- Stiffens the 4 mm steel deck of a mobile robot behind the foot of its operator's post.
- Lies crosswise against the deck's underside, between two upright sheet walls whose inner faces are 348 mm apart.
- Two ribs, 29 mm deep and 6 mm thick, come from the front and end against it, 67 mm either side of the middle.
- The liner of a round opening in the deck begins 10.5 mm behind the ribs' ends.
- A 300 N push on the post makes each rib press on it with 0.57 kN, down or up.
- The body's roof is 56 mm below the deck, and cables need 20 mm of that height.
- One per robot, 200 a year.

The beam gathers the force of two ribs and spreads it to the deck and side walls. A plain bar on edge does that: 348 mm long, 29 mm deep and 6 mm thick, in mild steel, laser-cut from plate and welded.

The depth matches the ribs, so they can be welded to it over their full height. It leaves 27 mm below for the cables. The thickness leaves 4.5 mm to the opening's liner.

As a check I ignore the deck and let the beam span from wall to wall. Each rib presses 107 mm from its wall, which gives 0.57 kN x 107 = 61 N m. The section modulus is 6 x 29² / 6 = 841 mm³, so the stress is 72 MPa. The deck welded on top lowers it further.

The model, in build123d:

```python
"""Deck beam, drawn lying on its side.

x runs along it from one end, y is up with the deck's underside at 0, and z runs back from the ribs' ends.
"""

from build123d import *

CORE_HALF_X = 176
SLOT_T = 2
DECK_RIB_T = 6
DECK_RIB_H = 29


def block(x0, x1, y0, y1, z0, z1, mode=Mode.ADD):
    with Locations(((x0 + x1) / 2, (y0 + y1) / 2, (z0 + z1) / 2)):
        Box(abs(x1 - x0), abs(y1 - y0), abs(z1 - z0), mode=mode)


DECK_BEAM_L = 2 * (CORE_HALF_X - SLOT_T)
length = DECK_BEAM_L

with BuildPart() as piece:
    block(0, length, -DECK_RIB_H, 0, 0, DECK_RIB_T)

result = piece.part
```
